Two floats carry the lower frame of a water sampler, one at each end of a horizontal arm. The frame weighs 2.2 kg, so each must displace well over 1.1 litres. Distances run outward from the frame's centre, heights from the arm's axis. The arm is 18 mm across. Its end cap is 24 mm across from 267 to 303 mm, and an eye 12 mm wide reaches 318 mm. From the eye a cord rises inward at 38° and must run free. A pipe elbow, 24 mm in diameter, has its corner at 228 mm with its axis 21 mm up, and its two sockets run back towards the frame at 45° on either side of the arm. The float goes on after the frame is built, must come off for replacement, and may not slide off the end. Nothing may reach beyond 500 mm. It will rub against piers. Twenty a year.

A ball has no corner to catch on a pier, and at this volume I can turn it from a foam block and cut the slot afterwards. At 146 mm diameter it holds 1.63 litres. The slot takes about 0.24, leaving 1.4.

The slot is 30 mm wide and opens upward and towards the frame, so the float is pushed on from below and the cord stays free. Its deep part has its floor 12 mm under the arm's axis for the cap, and ends at 327 mm, past the eye. Towards the frame it narrows to a 19.5 mm neck for the arm. The foam left beside the neck forms a saddle that catches the cap's mouth after a few millimetres, so the float can't slide off.

Left square, the two upright edges of the slot's mouth would cut about 2 mm into the elbow's sockets. Both are therefore bevelled at 45°, by up to 5 mm, which leaves the sockets 1 mm of room.

Two 5.5 mm holes, 24 mm apart, run down from the slot's floor. A cable tie over the cap passes straight through them and round the bottom.

CAD program (CadQuery, mm):

```python
"""White float. The origin is the ball's centre, 298 mm out from the frame's centre and 8 mm above the arm's axis.
The slot opens upward and toward the frame (-x); arm and cap lie on its floors, and the cap's mouth catches behind the saddle."""

import cadquery as cq

PIPE_D = 18
FITTING_D = 24
LEAD_IN = 0.5
ELBOW_AT, ELBOW_GAP = -70, 1  # the elbow's corner, and the room beside its sockets
WHITE_R = 73
WHITE_RISE = 8
WHITE_SLOT_W, WHITE_SLOT_END, WHITE_SADDLE, WHITE_NECK_W, WHITE_SLOT_R = 30, 29, -36, 19.5, 10
SADDLE_TIE_AT, SADDLE_HOLE_D, SADDLE_HOLE_PITCH = -14, 5.5, 24  # a tie through the white float straps it to the arm's cap
WHITE_SLOT_FLOOR = -WHITE_RISE - FITTING_D / 2
WHITE_NECK_FLOOR = -WHITE_RISE - PIPE_D / 2
WHITE_SADDLE_TOP = -WHITE_RISE + PIPE_D / 2 - LEAD_IN
WHITE_BEVEL_AT = ELBOW_AT + (FITTING_D / 2 + ELBOW_GAP) * 2**0.5  # where the planes of the two bevels meet
SADDLE_HOLES = [(SADDLE_TIE_AT, side * SADDLE_HOLE_PITCH / 2) for side in (-1, 1)]

ball = cq.Workplane("XY").sphere(WHITE_R).rotate((0, 0, 0), (0, 0, 1), 90)
for floor, start in ((WHITE_SADDLE_TOP, -2 * WHITE_R), (WHITE_SLOT_FLOOR, WHITE_SADDLE)):
    slot = (
        cq.Workplane("XY", origin=((start + WHITE_SLOT_END) / 2, 0, floor))
        .rect(WHITE_SLOT_END - start, WHITE_SLOT_W)
        .extrude(2 * WHITE_R)
        .edges("|Z")
        .fillet(WHITE_SLOT_R)
    )
    ball = ball.cut(slot)

# bevels the slot's mouth along the elbow's sockets
bevel = (
    cq.Workplane("XY", origin=(WHITE_BEVEL_AT, 0, WHITE_SADDLE_TOP))
    .transformed(rotate=(0, 0, 135))
    .rect(WHITE_R, WHITE_R, centered=False)
    .extrude(2 * WHITE_R)
)
neck = cq.Workplane("XY", origin=(-WHITE_R, 0, WHITE_NECK_FLOOR)).box(
    2 * WHITE_R, WHITE_NECK_W, WHITE_R, centered=(True, True, False)
)
holes = (
    cq.Workplane("XY", origin=(0, 0, WHITE_SLOT_FLOOR))
    .pushPoints(SADDLE_HOLES)
    .circle(SADDLE_HOLE_D / 2)
    .extrude(-WHITE_R)
)

result = ball.cut(bevel).cut(neck).cut(holes)
```
